- Ties three frame members on the left side of a wheeled clinic cart: an upright post, a post that leans back 27° from it, and a level top rail.
- All three show a flush face 45 mm wide with a 10 mm slot down the middle that takes M6 slot nuts.
- Positions are (distance behind the cart's front, height above floor), in mm. The upright's slot is at 22.5 and ends at height 540. The leaning slot starts at (25.3, 540). The rail's slot runs at height 672.5.
- The leaning post has no other fixing at its ends.
- Side panels beside the members must come off without disturbing this joint.
- It carries hand pushes as the cart is wheeled, and no drive load.
- Ten a year, indoors.

Three members meet at two angles, so one flat plate across the joint holds both angles without any bracket made for 27°. It follows the slots as a bent strip, with two M6 holes on each member. Two screws per member stop it from turning about one.

The strip is 34 mm wide. On a 45 mm face that leaves 5.5 mm at each side, so the panels stay free. The ends are round, and the strip's middle line turns the corners on a 25 mm radius.

I cut it by laser from 4 mm 5052 sheet. There are no bends, and the hole positions come straight from the slot lines. When the leaning post and the rail are joined on the bench, the plate is only a rough gauge: M6 screws have 0.6 mm of play in its 6.6 mm holes, which are 90 mm apart on the post and 50 mm on the rail. That lets the angle go about 1° either way, or 10 mm at the rear end of the 537 mm rail. So the rail's front end, which is cut to the post's slope, is pressed flat against the post before the screws are tightened.

The part in FreeCAD (millimetres):

```python
"""Gusset."""

import math
import FreeCAD as App
import Part
from FreeCAD import Vector

CLEAR = {3: 3.4, 4: 4.5, 5: 5.5, 6: 6.6, 8: 9, 10: 11}
CART_TOP = 695
P = 45
NOSE_Z = 540
SLOPE = 27
SHEET_T = 4  # the sheet's thickness


def polar(r, angle, centre=(0, 0)):
    return centre[0] + r * math.cos(math.radians(angle)), centre[1] + r * math.sin(math.radians(angle))


TAN_SLOPE, COS_SLOPE = math.tan(math.radians(SLOPE)), math.cos(math.radians(SLOPE))
SLOPE_FOOT = (P / 2 / COS_SLOPE, NOSE_Z)  # where the leaning post's axis stands on the front post
TOP_RAIL_Z = CART_TOP - P / 2
NOSE_SCREWS = [((P / 2, z), 90) for z in (474, 522)] + [(polar(s, 90 - SLOPE, SLOPE_FOOT), 90 - SLOPE) for s in (35, 125)]  # (distance behind the cart's front, height above floor) and the slot's angle
GUSSET_SCREWS = NOSE_SCREWS + [((y, TOP_RAIL_Z), 0) for y in (155, 205)]


def plate(outline, thickness, holes=()):
    """A flat piece: its outline and round holes as (diameter, points)."""
    part = outline.extrude(Vector(0, 0, thickness))
    for d, points in holes:
        for x, y in points:
            part = part.cut(Part.makeCylinder(d / 2, thickness + 2, Vector(x, y, -1)))
    return part


RADIUS = 25  # of the middle line's bends
HALF_W = 17  # from the middle line to the edge

# centres of the two bends
low = (P / 2 + RADIUS, NOSE_Z - (SLOPE_FOOT[0] - P / 2) / TAN_SLOPE - RADIUS * math.tan(math.radians(SLOPE / 2)))
high = (SLOPE_FOOT[0] + (TOP_RAIL_Z - NOSE_Z) * TAN_SLOPE + RADIUS * math.tan(math.radians((90 - SLOPE) / 2)), TOP_RAIL_Z - RADIUS)

# the outline's arcs in order: centre, radius, start and end angle
arcs = [
    (low, RADIUS + HALF_W, 180, 180 - SLOPE),
    (high, RADIUS + HALF_W, 180 - SLOPE, 90),
    (GUSSET_SCREWS[-1][0], HALF_W, 90, -90),
    (high, RADIUS - HALF_W, 90, 180 - SLOPE),
    (low, RADIUS - HALF_W, 180 - SLOPE, 180),
    (NOSE_SCREWS[0][0], HALF_W, 0, -180),
]
points = [[Vector(*polar(r, a, centre), 0) for a in (start, (start + end) / 2, end)] for centre, r, start, end in arcs]

edges = []
for arc, following in zip(points, points[1:] + points[:1]):
    edges.append(Part.Arc(*arc).toShape())
    edges.append(Part.LineSegment(arc[-1], following[0]).toShape())
outline = Part.Face(Part.Wire(edges))

result = plate(outline, SHEET_T, [(CLEAR[6], [p for p, _ in GUSSET_SCREWS])])
Part.show(result)
```
